Under a small drone, a camera tilts from 20 degrees above the horizon to straight down. This part holds the camera on its tilt motor. Datum: the motor's mounting face, with z along the tilt axis.

- The motor is 23 mm in diameter on a fixed 34 mm flange. Its turning face is at z = 12, with three M2 threads 6 mm from the axis and a hollow shaft of 5 mm.
- The camera is 13 mm in diameter and 12 mm long behind its bezel. It looks out at right angles to the axis, centred on z = 12, and weighs 5 g. Its lead comes through the hollow shaft.
- The arm that carries the motor lies at z = 0 and must not be touched.
- Above the axis there is 29 mm to the roof.
- Motor torque: 0.015 N m continuous.
- It hangs in the open, in rain and sun.
- 150 a year.

A round drum looks the same at every tilt and keeps one distance from the roof, so I wrap motor and camera in one. It is 52 mm in diameter, which leaves 3 mm above it. It runs from z = 0.6, just clear of the arm, to z = 24.

Printed in ASA with 1.3 mm walls, it stays light for the small motor. It lies on its closed face while printing, and the wall toward the arm is sloped on its inside, down to a 36 mm mouth that passes round the motor's flange. That slope also makes a trough: without a drain, rain that gets in at the mouth would stand 6.7 mm deep in the rim. So two 5 mm holes go through the rim at z = 12. One is on the -y side, which lies lowest while the camera looks level. With the camera straight down, that hole is as high as the axis and drains nothing, and water would stand 2.4 mm over the camera's seat, which rises 4.3 mm from the rim. The second hole, 30 degrees from the lens, sees to that: together they leave 2.2 mm at most, at any tilt.

A hub comes down from the closed face to z = 12. The M2 screws go in from outside, their heads sunk on a 3.2 mm web. Three ribs tie the hub to the rim. A 5 mm hole in the hub continues the hollow shaft, and a 4 mm cross hole turns the lead toward the camera. Pointed straight at the camera, the cross hole would break 1.1 mm into the well of the screw at 330 degrees, whose head would then stand 0.9 mm into the lead's way and could nip it. So the hole is turned about z to 30 degrees, midway between two screws, which leaves a wall of 1.1 mm to each well. The lead bends back to the camera in the 5 mm between hub and camera.

The camera is glued into a 13.15 mm bore. At about 20 mm from the axis, its 5 g need only 0.001 N m.

The model, in build123d:

```python
"""Camera drum. z is the tilt axis, from the motor's mounting face; the lens looks along x."""

import math
from typing import NamedTuple
from build123d import *

WALL = 1.3  # of the printed shells
PITCH = {2: 0.4, 2.5: 0.45, 3: 0.5, 4: 0.7}
CLEAR = {2: 2.2, 2.5: 2.7, 3: 3.2}
THIRDS = (90, 210, 330)
BAY_Y = -6
DRUM_D, DRUM_Y, DRUM_EDGE, DRUM_MOUTH_D = 52, (-5.4, 18), 5, 36
TILT_MOTOR_L = 12
TILT_OUTPUT_R = 6
LENS_D = 13
LENS_Y = 6
LENS_R = 26.4
UP = (Align.CENTER, Align.CENTER, Align.MIN)


class Bore(NamedTuple):
    """A hole from a point on a face: drilled, reamed, tapped through, tapped blind, or flat-bottomed; lead is the chamfer at its mouth."""
    at: tuple
    along: tuple
    d: float
    depth: float
    kind: str = "drill"
    lead: float = 0


def polar(r, angle, *z):
    return (r * math.cos(math.radians(angle)), r * math.sin(math.radians(angle)), *z)


def facing(point, direction):
    """A place whose z points along the direction."""
    return Plane(point, z_dir=direction).location


def cut_bores(bores):
    for b in bores:
        with Locations(facing(b.at, b.along)):
            Cylinder(b.d / 2, b.depth, align=UP, mode=Mode.SUBTRACT)
            if b.kind == "blind tap":
                Cylinder((b.d - PITCH[b.d]) / 2, b.depth + 3 * PITCH[b.d], align=UP, mode=Mode.SUBTRACT)
            if b.lead:
                Cone(b.d / 2 + b.lead, b.d / 2, b.lead, align=UP, mode=Mode.SUBTRACT)


def outline(points, plane=Plane.XZ):
    """A closed sketch; a third number makes the way to that point an arc of that radius."""
    with BuildSketch(plane) as sketch:
        with BuildLine():
            for a, b in zip(points, [*points[1:], points[0]]):
                RadiusArc(a[:2], b[:2], b[2]) if len(b) > 2 else Line(a[:2], b[:2])
        make_face()
    return sketch.sketch


DRUM_SCREWS = [polar(TILT_OUTPUT_R, a) for a in THIRDS]
DRUM_WEB = 3.2
DRUM_LEAD_ANGLE = 30  # the lead's way passes midway between two screws
DRUM_DRAIN_D, DRUM_DRAIN_ANGLES = 5, (-90, -30)  # one for the camera level, one for it straight down

r, (z0, z1), e = DRUM_D / 2, (y - BAY_Y for y in DRUM_Y), DRUM_EDGE
with BuildPart() as drum:
    revolve(outline([(DRUM_MOUTH_D / 2, z0), (r - 2, z0), (r, z0 + 2), (r, z1 - e), (r - e, z1, -e), (0, z1), (0, z1 - WALL), (r - e, z1 - WALL),
                     (r - WALL, z1 - e, e - WALL), (r - WALL, z0 + 7), (DRUM_MOUTH_D / 2, z0 + 0.8)]), Axis.Z)
    with Locations((0, 0, TILT_MOTOR_L)):
        Cylinder(TILT_OUTPUT_R + 3.3, z1 - TILT_MOTOR_L - 0.5, align=UP)
    rib = [(TILT_OUTPUT_R + 3, z1 - 7), (r - 0.6, z1 - 7), (r - 0.6, z1 - e), (r - e, z1 - 0.6, 0.6 - e), (TILT_OUTPUT_R + 3, z1 - 0.6)]
    for angle in THIRDS:  # ribs from hub to rim
        extrude(outline(rib, Plane.XZ.rotated((0, 0, angle - 30))), WALL / 2, both=True)
    lens = (LENS_R, 0, LENS_Y - BAY_Y)
    with Locations(facing(lens, (-1, 0, 0))):
        Cylinder(LENS_D / 2 + 1.3, 6, align=UP)
    cut_bores([Bore(lens, (-1, 0, 0), LENS_D + 0.15, 8), Bore((0, 0, TILT_MOTOR_L), (0, 0, 1), 5, 7), Bore((0, 0, TILT_MOTOR_L + 5), polar(1, DRUM_LEAD_ANGLE, 0), 4, 12),
               *[Bore(polar(r, a, LENS_Y - BAY_Y), polar(-1, a, 0), DRUM_DRAIN_D, 2 * WALL) for a in DRUM_DRAIN_ANGLES],
               *[b for p in DRUM_SCREWS for b in (Bore((*p, TILT_MOTOR_L), (0, 0, 1), CLEAR[2], z1), Bore((*p, TILT_MOTOR_L + DRUM_WEB), (0, 0, 1), 4.2, z1))]])

result = drum.part
```
